A bought model-car wheel has to run true on a flat outer-rotor motor, and this piece joins them. From the rotor's face, in mm: the rotor is 32 across, with a shaft nose 4.94 across standing 2 out and four M2 threads, 3 deep, on a circle of 20; the wheel's hexagon socket is 12.15 across flats with its floor at 10.5 and its mouth at 5.9, in a hub about 16 across, and an M4 x 10 screw holds the wheel through a 1.6 web and a 0.8 washer. It passes 0.044 N m and a 30 N sideways knock 25 from the axis, indoors, and 400 are made a year.

Centring and a thread that survives wheel changes decide the material: 6061-T6 aluminium, turned from both ends, after which the hexagon and screw holes are milled. The torque is small; the knock brings 30 × 25 = 750 N mm, which a broad flange spreads over the rotor.

The flange is 26 mm across and 3.5 mm thick. M2 × 6 screws then enter the rotor by 2.5 of its 3 mm, and their 2 mm heads end at 5.5 mm, just short of the hub at 5.9. A 5 mm bore, 2.5 mm deep, centres on the shaft's nose and leaves 0.5 mm beyond its end.

The hexagon is 12 mm across flats, 0.15 mm under its socket, and reaches the floor at 10.5 mm. A turned lead-in on its corners helps the wheel on. The M4 thread runs through the remaining 8 mm, of which the screw uses 7.6.

The part in OpenSCAD (millimetres):

```openscad
// Wheel adapter. Centres on the shaft's nose; its hexagon is the 12 of model-car wheels, tapped M4.

$fn = 96;
eps = 0.01;

M2_CLEAR = 2.4;
LEAD_IN = 0.3;
HEX_AF = 12;
CAP_PCD = 20;
CAP_SCREWS = 4;  // M2
CAP_SCREW_TURN = 45;
SHAFT_D = 5;
ADAPTER_D = 26;
ADAPTER_T = 3.5;
ADAPTER_L = 10.5;
ADAPTER_PILOT = 2.5;

// The round that the hexagon is cut from, with its lead-in.
module adapter_boss() {
    r = HEX_AF / 2 / cos(30) + 0.2;
    rotate_extrude()
        polygon([[0, ADAPTER_T - eps], [r, ADAPTER_T - eps], [r, ADAPTER_L - 1.5],
                 [r - 1.5, ADAPTER_L], [0, ADAPTER_L]]);
}

module flange() {
    rotate_extrude()
        polygon([[0, 0], [ADAPTER_D / 2 - LEAD_IN, 0], [ADAPTER_D / 2, LEAD_IN],
                 [ADAPTER_D / 2, ADAPTER_T], [0, ADAPTER_T]]);
}

// The shaft's seat with its lead-in, and the hole for the M4 thread.
module bore() {
    rotate_extrude()
        polygon([[0, -eps], [SHAFT_D / 2 + LEAD_IN + eps, -eps], [SHAFT_D / 2, LEAD_IN],
                 [SHAFT_D / 2, ADAPTER_PILOT], [2, ADAPTER_PILOT],
                 [2, ADAPTER_L + eps], [0, ADAPTER_L + eps]]);
}

module adapter() {
    difference() {
        union() {
            flange();
            intersection() {
                adapter_boss();
                cylinder(r = HEX_AF / 2 / cos(30), h = ADAPTER_L + eps, $fn = 6);
            }
        }
        bore();
        for (i = [0 : CAP_SCREWS - 1])
            rotate([0, 0, CAP_SCREW_TURN + i * 360 / CAP_SCREWS])
                translate([CAP_PCD / 2, 0, -eps])
                    cylinder(d = M2_CLEAR, h = ADAPTER_T + 2 * eps);
    }
}

adapter();
```
